Background: a compact wheel drive saves an axle by letting one double gear run freely on its output shaft. That gear is this part. Heights are from the housing's joint face.

- Shaft: 5.59 mm at height −1.3, widening evenly to 5.69 mm at 4.1. It turns the same way at 200 rpm.
- Input: acetal pinion, 9 teeth, module 0.5, profile shift 0.4, tip radius 2.9 mm, height −1.85 to 1.25. Ratio 4.
- Output: acetal gear, 25 teeth, module 0.5, profile shift −0.1, tip radius 6.75 mm, height 1.35 to 3.75. Ratio 1.25.
- Both neighbours turn on one pin, 11.25 mm from the shaft.
- End stops: housing boss at −1.4, output gear at 4.2.
- Housing bosses come within 9.8 mm of the shaft's axis.
- Speed 770 rpm; 0.068 N m when the drive is blocked.
- Quantity: 60,000 a year, greased for life.

The shaft through the middle decides this gear. Its smaller toothed part must leave enough rim round a bore of up to 5.81 mm, so it has 20 teeth, with a root radius of 4.38 mm. That leaves 1.47 mm of rim, about 1.2 tooth depths.

The larger part has 36 teeth for the ratio of 4. At 9.38 mm tip radius it passes the housing's bosses by 0.4 mm.

PA6 is used because both neighbours are acetal, and unlike plastics wear less on each other. The two sets of teeth are injection moulded as one piece.

The bore follows the shaft's taper with 0.12 mm of play on the diameter, and that same taper is the mould's draft. The large face is 2.2 mm wide and lies inside the length of its pinion. The small teeth run on to height 4.1 and cover the whole 2.4 mm face of their partner. End play is 0.1 mm at each end, 0.2 mm in all.

CAD program (FreeCAD, mm):

```python
"""Idler wheel. Its pinion is large enough to keep a rim of 1.2 tooth depths round the shaft."""

import FreeCAD as App
import Part
from FreeCAD import Vector
from math import acos, cos, pi, radians, sin, tan

DRAFT = 0.5
SLOPE = tan(radians(DRAFT))
PRESSURE_ANGLE, BACKLASH, TIP_CLEARANCE, ROOT_ROUND = 20, 0.1, 0.125, 0.3  # the root's radius in modules
STAGES = [(9, 28), (9, 36), (20, 25), (9, 28)]
MODULES = [0.5, 0.5, 0.5, 0.6]
SHIFTS = [(0.4, None), (0.4, -0.4), (0.1, -0.1), (0.4, -0.15)]  # None: the first stage's wheel is a face gear, shaped to suit its pinion
ADDENDA = [(0.9, None), (0.9, 1.15), (1.1, 1.1), (0.9, 1)]  # long where three plays add between the two gears
PIN_X = -MODULES[1] * sum(STAGES[1]) / 2
SHAFT_PLAY = 0.12
END_PLAY = 0.1  # at each end of the gear
LEAD_IN, SMALL_LEAD_IN = 0.4, 0.2  # chamfers of the small teeth's tips and of the bore
IDLER_Z, IDLER_FACE = -1.3, 2.2
OUTPUT_Z = 4.2
SHAFT_D = 5.4
SHAFT_L = 36.6
SHAFT_SEAT_L = 6  # both ends of the shaft keep SHAFT_D without draft over this length


def draft_pin(d, length, z):
    """A round pin or cored hole of diameter d where it starts, at height z, narrowing downward along its length."""
    return Part.makeCone(d / 2, d / 2 - length * SLOPE, length, Vector(0, 0, z), Vector(0, 0, -1))


def polar(r, angle):
    return Vector(r * cos(angle), r * sin(angle), 0)


PINION, WHEEL = 0, 1


def pitch_radius(stage, gear):
    return MODULES[stage] * STAGES[stage][gear] / 2


def base_radius(stage, gear):
    return pitch_radius(stage, gear) * cos(radians(PRESSURE_ANGLE))


def tip_radius(stage, gear):
    return pitch_radius(stage, gear) + MODULES[stage] * (SHIFTS[stage][gear] + ADDENDA[stage][gear])


def root_radius(stage, gear):
    """Each root just clears the tips of the gear that it meshes with."""
    return -PIN_X - tip_radius(stage, 1 - gear) - TIP_CLEARANCE


def half_tooth_angle(stage, gear, r):
    """Half the angle that an involute tooth spans at radius r, without backlash."""
    pressure, here = radians(PRESSURE_ANGLE), acos(min(1, base_radius(stage, gear) / r))
    return (pi / 2 + 2 * SHIFTS[stage][gear] * tan(pressure)) / STAGES[stage][gear] + tan(pressure) - pressure - tan(here) + here


def spur_outline(stage, gear):
    """Involute teeth with rounded roots, the first on +x."""
    count, root, tip, root_r = STAGES[stage][gear], root_radius(stage, gear), tip_radius(stage, gear), ROOT_ROUND * MODULES[stage]
    start = max(root + root_r, base_radius(stage, gear))
    flank = [(r, half_tooth_angle(stage, gear, r) - BACKLASH / 4 / pitch_radius(stage, gear)) for r in (start, (start + tip) / 2, tip)]
    foot, step, turn = flank[0][1], 2 * pi / count, root_r / (root + root_r)
    corner = [(root + root_r * (1 - sin(a)), foot + turn * (1 - cos(a))) for a in (0, pi / 4, pi / 2)]
    edges = []
    for k in range(count):
        at = k * step
        # up one side of the tooth, over its tip and down the other side
        round_up, face_up = [[polar(r, at - half) for r, half in points] for points in (corner[::-1], flank)]
        face_down, round_down = [[polar(r, at + half) for r, half in points] for points in (flank[::-1], corner)]
        edges.append(Part.Arc(*round_up).toShape())
        if start > root + root_r:
            edges.append(Part.makeLine(round_up[-1], face_up[0]))
        edges += [Part.Arc(*face_up).toShape(),
                  Part.makeLine(face_up[-1], face_down[0]),
                  Part.Arc(*face_down).toShape()]
        if start > root + root_r:
            edges.append(Part.makeLine(face_down[-1], round_down[0]))
        edges += [Part.Arc(*round_down).toShape(),
                  Part.makeLine(round_down[-1], polar(root, at + step - corner[-1][1]))]
    return Part.Face(Part.Wire(edges))


def teeth(stage, gear, z0, z1):
    """A stage's pinion or wheel between two heights."""
    return spur_outline(stage, gear).translated(Vector(0, 0, z0)).extrude(Vector(0, 0, z1 - z0))


def pinion_end(stage, z, bore):
    """The end of a pinion that goes on first: the tips and the bore are chamfered."""
    tip = tip_radius(stage, PINION)
    profiles = [
        [(tip + 0.1, z - LEAD_IN - 0.1), (tip + 0.1, z), (tip - LEAD_IN, z)],
        [(bore / 2 - 0.1, z - SMALL_LEAD_IN - 0.1), (bore / 2 + SMALL_LEAD_IN, z), (bore / 2 - 0.1, z)],
    ]
    chamfers = []
    for points in profiles:
        corners = [Vector(x, 0, height) for x, height in points]
        profile = Part.Face(Part.makePolygon(corners + corners[:1]))
        # the seam lies in a gap between two teeth, so that it splits no tip's chamfer
        profile.rotate(Vector(0, 0, 0), Vector(0, 0, 1), 180 / STAGES[stage][PINION])
        chamfers.append(profile.revolve(Vector(0, 0, 0), Vector(0, 0, 1), 360))
    return chamfers


def shaft_d(z):
    """The output shaft's diameter: SHAFT_D along the seat at each end, and drafted from there toward the gear."""
    from_end = SHAFT_L / 2 - z if z > OUTPUT_Z else SHAFT_L / 2 + z
    return SHAFT_D + 2 * SLOPE * max(0, from_end - SHAFT_SEAT_L)


top = OUTPUT_Z - END_PLAY
bore = shaft_d(top) + SHAFT_PLAY
idler = teeth(1, WHEEL, IDLER_Z, IDLER_Z + IDLER_FACE)
idler = idler.fuse(teeth(2, PINION, IDLER_Z + IDLER_FACE, top)).removeSplitter()
idler = idler.cut(draft_pin(bore, top - IDLER_Z, top))
for chamfer in pinion_end(2, top, bore):
    idler = idler.cut(chamfer)

result = idler
Part.show(result)
```
